Children build on this cover of a small toy car with bricks of 8 mm pitch and 3.2 mm height step, which leave 4.8 mm for a stud, and they want at least 50 studs. Measured from the middle of the car's underside (x forward, z up, mm), it stands at z 3.2 on a floor of 79.8 x 63.8 with ledges 31.8 wide in front and 47.8 at the rear, out to x ±47.9; it clears a battery up to z 20.7 between x −20 and 6.5, holds down gearmotors whose tops are at z 16.5 round x −30, two hub blocks whose tops are at z 12.8 round x 27, y ±26.3, between studs that reach z 14.5 at x 23 and 31, and the control board's housing, whose top is at z 13.8 round x 22.5, clears the gearmotors' hooks, which stand up to z 18.2 between x −24.6 and −22.4, from y ±21.5 to ±25.9, and takes 3 x 3 threaded inserts at x ±40 from z 7. It is lowered over a 3.0 motor shaft at x −30, z 11.5, which it helps to guide, and a turning 4.8 axle at x 27, z 9; a hand presses on top with 50 N, and 20,000 are made a year.

The deck has to lie on a whole number of 3.2 mm steps. Six put a 1.2 mm deck's underside at 18.0, below the battery's top; seven put it at 21.2, with 0.5 mm to spare. The deck takes 48 studs and the ledges ten more. Each is 4.9 mm across, so a brick grips by 0.1, and is cored from inside with a 2.4 mm hole to avoid a thick spot.

It is moulded in ABS. The axle notches run down to the lower edge, so the shell drops over shafts already in place, and the mould needs no slides. The rear notches end in a 3.2 mm arc, the upper half of the shaft's guide; the front ones in 5.6 mm, clear of the axle.

Two beams, 1 mm thick and reaching down to z 17.2, cross the deck on both sides of the battery and carry the hand's 50 N to the side walls. The rear beam is cut back to z 18.6 beyond y ±21, over the motors' hooks. Ribs end 0.2 mm above the motors.

The model, in CadQuery:

```python
"""Top shell."""

from math import radians, sqrt, tan
import cadquery as cq

PITCH, PLATE, PLAY = 8, 3.2, 0.1
STUD_D, STUD_H = 4.9, 1.7  # a brick leaves 4.8 for a stud, and so grips it
RECESS = 2
WALL, THIN, RIB = 1.5, 1.2, 1
DRAFT, SHUT_DRAFT = 0.5, 4  # degrees: walls and ribs; steel that shuts on steel
RUN, LEAD = 0.2, 0.3  # play between moulded pieces, lead-in chamfer
BODY_L, BODY_W, CORNER_R = 10 * PITCH - 2 * PLAY, 8 * PITCH - 2 * PLAY, 1.5
DECK_STUDS = (8, 6)
LEDGES = {1: 4, -1: 6}  # studs on the front and on the rear ledge
SEAM_Z, LEDGE_Z, DECK_Z = PLATE, 4 * PLATE, 7 * PLATE
END_X = BODY_L / 2 + PITCH
SKIN_ROWS = [(SEAM_Z, 0, CORNER_R), (13.4, 0.1, CORNER_R), (18.3, 2.4, 0.6), (DECK_Z, PITCH, 0.3)]  # height, inset, corner radius
ROOM_ROWS = [(SEAM_Z, WALL, 0.5), (13.2, WALL + 0.1, 0.5), (17.6, 3.6, 0.5), (DECK_Z - THIN, 8.6, 0.5)]
BAY_ROOF = [(17.6, 3.6), (18.1, 3.8), (DECK_Z - THIN, 8.05)]  # height, inset: the bevels are relieved over the battery's foot and its snap
STEP_X, STEP_Z, STEP_W = DECK_STUDS[0] * PITCH / 2, 19.9, {1: 24, -1: 32}  # the steps in the front and rear bevel
STUD_CORE_D, STUD_CORE_H = 2.4, 1.6
DECK_RIB_X, DECK_RIB_Z = (-22, 7.8), 17.2
NOTCH_W = 7.6  # a tab of the base fills each axle's notch in the shell
SCREW_X = 5 * PITCH
SCREW_L = 8
INSERT_D, INSERT_L = 3, 3
POST_D, POST_FLAT, POST_Z, PILOT_Z = 6, 2.5, RECESS + SCREW_L - INSERT_L, 11.2
REAR_X, REAR_Z, FRONT_X, FRONT_Z = -30, 11.5, 27, 9
REAR_HOLE_D, FRONT_HOLE_D = 3.2, 5.6  # in the side walls: a greased bearing for the motor's shaft, room for the front axle
MOTOR_W = 12
MOTOR_H = 10
HOLD_DOWN_Y = (16, 24.1)
HOOK_X, HOOK_Y, HOOK_Z = REAR_X + MOTOR_W / 2 + PLAY, 23.7, REAR_Z + MOTOR_H / 2 + RUN  # its inner face, its middle, its catch
HOOK_W = 4.4
HOOK_HEAD = 1.5
BLOCK_W = PITCH - 2 * PLAY
BLOCK_H = 3 * PLATE
BLOCK_Y = 26.3
BOARD_X = 22.5
BOARD_L = 26
HOUSING_TOP = 13.8
SIDES = (-1, 1)


def slope(angle):
    return tan(radians(angle))


def ledge_width(end):
    return LEDGES[end] * PITCH - 2 * PLAY


def drafted(place, length, width, height, draft):
    """A block on a rectangle at place; it narrows over its height, or widens if draft is negative."""
    growth = -2 * abs(height) * slope(draft)
    return (
        cq.Workplane("XY", origin=place)
        .rect(length, width)
        .workplane(offset=height)
        .rect(length + growth, width + growth)
        .loft(ruled=True)
    )


def stud_places():
    """(x, y, z) of every stud's foot on the deck and the ledges."""
    nx, ny = DECK_STUDS
    deck = [((i - (nx - 1) / 2) * PITCH, (j - (ny - 1) / 2) * PITCH, DECK_Z) for i in range(nx) for j in range(ny)]
    ledges = [(end * (SCREW_X + PITCH / 2), (k - (n - 1) / 2) * PITCH, LEDGE_Z) for end, n in LEDGES.items() for k in range(n)]
    return deck + ledges


def hull(rows, inset, ledge_z):
    """The bevelled body through rows, with its ledges: the shell's skin, or the room inside it."""
    sections = [
        cq.Sketch()
        .rect(BODY_L - 2 * row_inset, BODY_W - 2 * row_inset)
        .vertices()
        .fillet(radius)
        .moved(cq.Location((0, 0, z)))
        for z, row_inset, radius in rows
    ]
    body = cq.Workplane("XY").placeSketch(*sections).loft(ruled=True)
    for end in LEDGES:
        body = body.union(
            cq.Workplane("XY", origin=(end * (END_X - inset - PITCH), 0, SEAM_Z))
            .rect(2 * PITCH, ledge_width(end) - 2 * inset)
            .extrude(ledge_z - SEAM_Z, taper=DRAFT)
        )
    # A step in the upper bevel at each end
    for end, width in STEP_W.items():
        body = body.cut(
            drafted(
                (end * (STEP_X + PITCH), 0, DECK_Z + 1),
                2 * (PITCH + inset),
                width + 2 * inset,
                STEP_Z - min(inset, THIN) - DECK_Z - 1,
                DRAFT,
            )
        )
    return body


def notch(x, z, hole_d):
    """An axle's notch: the shell's opening, through both side walls."""
    top, foot = NOTCH_W / 2, NOTCH_W / 2 + (z - SEAM_Z) * slope(SHUT_DRAFT)
    hole = cq.Workplane("XZ").center(x, z).circle(hole_d / 2).extrude(BODY_W, both=True)
    return (
        cq.Workplane("XZ")
        .polyline([(x - foot, SEAM_Z), (x + foot, SEAM_Z), (x + top, z), (x - top, z)])
        .close()
        .extrude(BODY_W, both=True)
        .union(hole)
    )


AXLE_NOTCHES = [(REAR_X, REAR_Z, REAR_HOLE_D), (FRONT_X, FRONT_Z, FRONT_HOLE_D)]


def screw_posts():
    """Posts for the inserts, flat toward the middle"""
    height = DECK_Z - POST_Z
    growth = height * slope(DRAFT)
    posts = cq.Workplane("XY", origin=(0, 0, POST_Z))
    r, flat = POST_D / 2, POST_FLAT
    chord = sqrt(r**2 - flat**2)
    top_r, top_flat = r + growth, flat + growth
    top_chord = sqrt(top_r**2 - top_flat**2)
    return (
        posts.moveTo(SCREW_X - flat, -chord)
        .threePointArc((SCREW_X + r, 0), (SCREW_X - flat, chord))
        .close()
        .workplane(offset=height)
        .moveTo(SCREW_X - top_flat, -top_chord)
        .threePointArc((SCREW_X + top_r, 0), (SCREW_X - top_flat, top_chord))
        .close()
        .loft(ruled=True)
        .mirror("YZ", union=True)
    )


def shell_room():
    """The room under the top shell, less the posts and ribs that hang in it"""
    room = hull(ROOM_ROWS, WALL, LEDGE_Z - THIN)
    # Relief for the battery and its snap
    roof = [(BODY_W / 2 - inset, z) for z, inset in BAY_ROOF] + [(inset - BODY_W / 2, z) for z, inset in BAY_ROOF[::-1]]
    room = room.union(
        cq.Workplane("YZ", origin=(DECK_RIB_X[0], 0, 0)).polyline(roof).close().extrude(DECK_RIB_X[1] - DECK_RIB_X[0])
    )
    room = room.cut(screw_posts())
    # Pilot holes with a lead-in
    pilots = (
        cq.Workplane("XZ")
        .polyline(
            [
                (SCREW_X, POST_Z),
                (SCREW_X + INSERT_D / 2 + LEAD, POST_Z),
                (SCREW_X + INSERT_D / 2, POST_Z + LEAD),
                (SCREW_X + INSERT_D / 2, PILOT_Z),
                (SCREW_X, PILOT_Z),
            ]
        )
        .close()
        .revolve(360, (SCREW_X, 0), (SCREW_X, 1))
        .mirror("YZ", union=True)
    )
    room = room.union(pilots)
    # Beams on both sides of the battery carry the deck when bricks are pressed on; one is relieved over the motors' hooks
    for x in DECK_RIB_X:
        beam = drafted((x, 0, DECK_RIB_Z), RIB, BODY_W, PITCH, -DRAFT)
        for side in SIDES:
            beam = beam.cut(
                cq.Workplane(
                    "XY",
                    origin=(HOOK_X, side * (HOOK_Y + HOOK_W / 2), HOOK_Z + HOOK_HEAD + 2 * RUN - PITCH),
                ).box(PITCH, 2 * HOOK_W + RIB, PITCH, centered=(True, True, False))
            )
        room = room.cut(beam)
    for side in SIDES:
        # Ribs that hold the motors down
        for y in HOLD_DOWN_Y:
            room = room.cut(drafted((REAR_X - 3, side * y, HOOK_Z), MOTOR_W + 3, RIB, PITCH, -DRAFT))
        # Ribs that keep the hub blocks on their pegs
        room = room.cut(
            drafted((FRONT_X, side * (BLOCK_Y + 1.5), SEAM_Z + BLOCK_H + RUN), RIB, BLOCK_W, DECK_Z - LEDGE_Z, -DRAFT)
        )
    # A rib that keeps the board's housing on its pins
    room = room.cut(
        drafted((BOARD_X + 2, 0, HOUSING_TOP + RUN + PLAY), BOARD_L / 2, RIB, DECK_Z - HOUSING_TOP, -DRAFT)
    )
    # Each stud is cored from inside
    cores = (
        cq.Workplane("XY")
        .pushPoints([(x, y, z - THIN) for x, y, z in stud_places()])
        .cylinder(STUD_CORE_H, STUD_CORE_D / 2, centered=(True, True, False))
    )
    return room.union(cores)


def shell_skin():
    stud = cq.Workplane("XY").circle(STUD_D / 2).extrude(STUD_H).faces(">Z").edges().fillet(0.2).val()
    studs = cq.Workplane("XY").pushPoints(stud_places()).eachpoint(lambda loc: stud.moved(loc))
    return hull(SKIN_ROWS, 0, LEDGE_Z).union(studs)


shell = shell_skin().cut(shell_room())
# The axles' notches are open to the seam
for x, z, hole_d in AXLE_NOTCHES:
    shell = shell.cut(notch(x, z, hole_d))

result = shell
```
